To read the sea's temperature without a leak path, a buoy needs a pocket that carries a probe close to the water yet stays closed to it, even at 80 kPa outside. Each of 100 a year sits in a 25 mm hole in a 3 mm stainless shell of outer radius 455 mm. The probe screws in from inside by an M10 x 1 thread, 10 mm long under a 14 mm hexagon, and its 6 mm stem ends 20.8 mm from the hexagon's face.

A probe through the hull would rely on a seal for years, so the pocket is blind and turned from solid 316, like the shell it is welded to.

The spigot is 24.8 mm across for the 25 mm hole, with a 1 mm lead-in, and reaches 22 mm inward. Outside, a head 60 mm across and 4 mm thick lies on the shell and takes the weld; its edge has a 1.5 mm chamfer.

From the inner end the bore is threaded for 12 mm, 2 mm more than the probe needs, then runs on at 9 mm to a depth of 20 mm. The drill's point adds 2.7 mm, and the stem's tip enters that cone. On the axis 26 - 22.7 = 3.3 mm of steel is left towards the sea, slightly more than the shell itself, so the pocket is no weak spot and the heat has a short way.

The model, in CadQuery:

```python
"""Thermistor well."""

import cadquery as cq

PORT_SPIGOT = 24.8
WELL_D = 60
WELL_T = 4
WELL_L = 22
PROBE_THREAD, PROBE_PITCH, PROBE_DEPTH, WELL_DEPTH = 10, 1, 12, 20  # M10 x 1


def half_section(points):
    """The half section of a round piece, from (radius, height) corners."""
    return cq.Workplane("XZ").polyline(points).close()


def port_profile(across, thick, spigot, edge):
    """Outside of a boss that is welded into the hull: from the spigot's end to the outer face."""
    r, s = across / 2, PORT_SPIGOT / 2
    return [(s - 1, -spigot), (s, 1 - spigot), (s, 0), (r, 0), (r, thick - edge), (r - edge, thick)]


WELL_PROFILE = port_profile(WELL_D, WELL_T, WELL_L, 1.5)

core = (PROBE_THREAD - PROBE_PITCH) / 2
bore = [(0, WELL_DEPTH + 0.6 * core), (core, WELL_DEPTH), (core, PROBE_DEPTH), (PROBE_THREAD / 2, PROBE_DEPTH), (PROBE_THREAD / 2, 0)]
well = half_section([*WELL_PROFILE, (0, WELL_T), *((r, z - WELL_L) for r, z in bore)]).revolve(360, (0, 0, 0), (0, 1, 0))

result = well
```
